- The part joins the two end brackets of a four-pole DC motor, holds its magnets and closes their magnetic circuit.
- Datum: its front end. The brackets' shoulders are 53.5 mm apart; their spigots are 46.97 mm across and 2.3 mm long.
- Four magnets, 41.96 mm across their outsides, are bonded in from 7 to 51 mm. Each pole gives 0.73 mWb.
- A spacer ring, 46.85 mm across, lies ahead of the magnets, seated at 7 mm. Its 3.2 mm round lug reaches 1.6 mm further, 21.3 mm below the axis.
- The rear bracket has a 3 mm round key at the same place, reaching forward to 49.6 mm.
- Two screws clamp the brackets together with 3.7 kN; peak torque is 3.4 N m.
- Everything must fit a 54 mm square.
- Dusty indoor air; 10,000 needed yearly.

The magnetic circuit decides the material and the wall. Mild steel carries the flux, and at most half of each pole's 0.73 mWb passes through any one section, between two magnets. With a 42 mm bore and 51 mm outside, the wall is 4.5 mm over the magnets and 2 mm at the registers. That makes 217 mm², so 0.365 mWb gives 1.7 T, close to what this steel takes before it saturates.

It is turned from tube. Both 47 mm registers are cut in one chucking, so that the brackets, and with them the bearings, line up. The front register is 7 mm deep for the spacer ring and the spigot; the rear one is 2.5 mm deep.

A 3.4 mm round notch, 2 mm deep, is cut in each register's shoulder for the lug and the key. The two notches are in line, which ties the magnets' angle to the rear bracket's. The outside is painted against rust; the fits stay bare.

CAD program (build123d, mm):

```python
"""Shell."""

from build123d import *

BODY_D = 51
SHELL_Z = 13
REAR_Z = 66.5
CHAMFER = 0.3
CAST_R = 0.8  # default radius for rounded corners; the shell has none
SHELL_BORE = 42
REGISTER_D = 47  # H7
REGISTER_L = 2.5
KEY_AT = (0, -21.3)
NOTCH_D = 3.4  # one for the rear bracket's key, and one in line with it for the spacer ring's lug
NOTCH_L = 2
CORE_Z = 20


def half_section(points, rounded=(), radius=CAST_R):
    """A sketch of (radius, z) corners, to be revolved about z; the corners counted in rounded get the radius."""
    with BuildSketch(Plane.XZ) as section:
        Polygon(*points, align=None)
        if rounded:
            fillet([section.vertices().sort_by_distance((*points[k], 0))[0] for k in rounded], radius)
    return section.sketch


def discs(places, diameter, z):
    """A sketch of equal circles at the height z."""
    with BuildSketch(Plane.XY.offset(z)) as circles:
        with Locations(*places):
            Circle(diameter / 2)
    return circles.sketch


SHELL_L = REAR_Z - SHELL_Z
FRONT_REGISTER_L = CORE_Z - SHELL_Z  # it takes the spacer ring as well

outside, register, bore = BODY_D / 2, REGISTER_D / 2, SHELL_BORE / 2
front, rear = ([(bore, deep), (register, deep), (register, CHAMFER), (register + CHAMFER, 0), (outside - CHAMFER, 0), (outside, CHAMFER)] for deep in (FRONT_REGISTER_L, REGISTER_L))
with BuildPart() as shell:
    revolve(half_section(front + [(r, SHELL_L - z) for r, z in reversed(rear)]), Axis.Z)
    extrude(discs([KEY_AT], NOTCH_D, SHELL_L - REGISTER_L), amount=-NOTCH_L, mode=Mode.SUBTRACT)
    extrude(discs([KEY_AT], NOTCH_D, FRONT_REGISTER_L), amount=NOTCH_L, mode=Mode.SUBTRACT)

result = shell.part
```
